- Job: close the top of a greased ball swivel under a beam, and stop the ball from jumping out of its seat when the empty swing is tossed.
- Datum: the ball's centre.
- Housing: bored 49 mm, its rim ending at +38 mm and 53.7 mm across.
- Round the rim and above it, a 54 mm hole in the mounting plate. The flat beam covers that hole at +41 mm.
- Below: a shaft head with a domed top of 20 mm radius about the datum. It tilts 35° every way and spins. The ball's own edge rises to +19.5 mm at full tilt.
- Seal: an O-ring, 44 mm bore and 2.5 mm cord.
- For inspection the shaft pushes the cap out from below.
- Rain seeps down from the beam; grease inside.
- 3,000 a year.

The cap carries no steady load and may be touched by a turning steel dome, so I turn it from acetal, which slides well and does not rust. One set-up on the lathe makes it.

Its flat underside is at +20.5 mm. The dome is round about the ball's centre, so the gap stays 0.5 mm at any tilt, and the ball's edge clears by 1 mm.

The plug is 48.7 mm across, loose enough to be pushed out by hand. The O-ring does the holding and sealing. Its groove is 45 mm across and 3.3 mm wide at +26 mm. That leaves 2 mm for a 2.5 mm cord, a squeeze of about a fifth, and stretches the ring slightly so that it stays put.

A 2.5 mm flange, 53.7 mm across, rests on the rim. Its top is 0.5 mm under the beam, which keeps the cap from lifting out. The lower edge is chamfered 0.5 mm for entry.

The part in OpenSCAD (millimetres):

```openscad
// Cap.

$fn = 96;
eps = 0.01;

HOUSING_H = 55;
HOUSING_BOTTOM = -20;
DOME_R = 20;  // the head's top is round about the ball's centre, so the cap keeps it down at any tilt
DOME_LIFT = 0.5;
BORE_D = 49;
PILOT_HOLE = 54;  // the housing's rim and the cap's flange lie in the plate's hole
PILOT_L = 3;
SLIP = 0.3;
CAP_FLANGE = 2.5;
CAP_EDGE = 0.5;
SEAL_Z = 26;
SEAL_CORD = 2.5;
GLAND_D = 45;
GLAND_W = 3.3;
HOUSING_TOP = HOUSING_BOTTOM + HOUSING_H;
PILOT_D = PILOT_HOLE - SLIP;
PILOT_TOP = HOUSING_TOP + PILOT_L;
CAP_D = BORE_D - SLIP;
CAP_BOTTOM = DOME_R + DOME_LIFT;
CAP_TOP = PILOT_TOP + CAP_FLANGE;

module gland() {
    translate([0, 0, SEAL_Z])
        difference() {
            cylinder(h = GLAND_W, d = GLAND_D + 2 * SEAL_CORD, center = true);
            cylinder(h = GLAND_W + 2 * eps, d = GLAND_D, center = true);
        }
}

module flange() {
    translate([0, 0, PILOT_TOP])
        cylinder(h = CAP_TOP - PILOT_TOP, d = PILOT_D);
}

module plug() {
    rotate_extrude()
        polygon([
            [0, CAP_BOTTOM],
            [CAP_D / 2 - CAP_EDGE, CAP_BOTTOM],
            [CAP_D / 2, CAP_BOTTOM + CAP_EDGE],
            [CAP_D / 2, PILOT_TOP + eps],
            [0, PILOT_TOP + eps]
        ]);
}

module cap() {
    difference() {
        union() {
            plug();
            flange();
        }
        gland();
    }
}

cap();
```
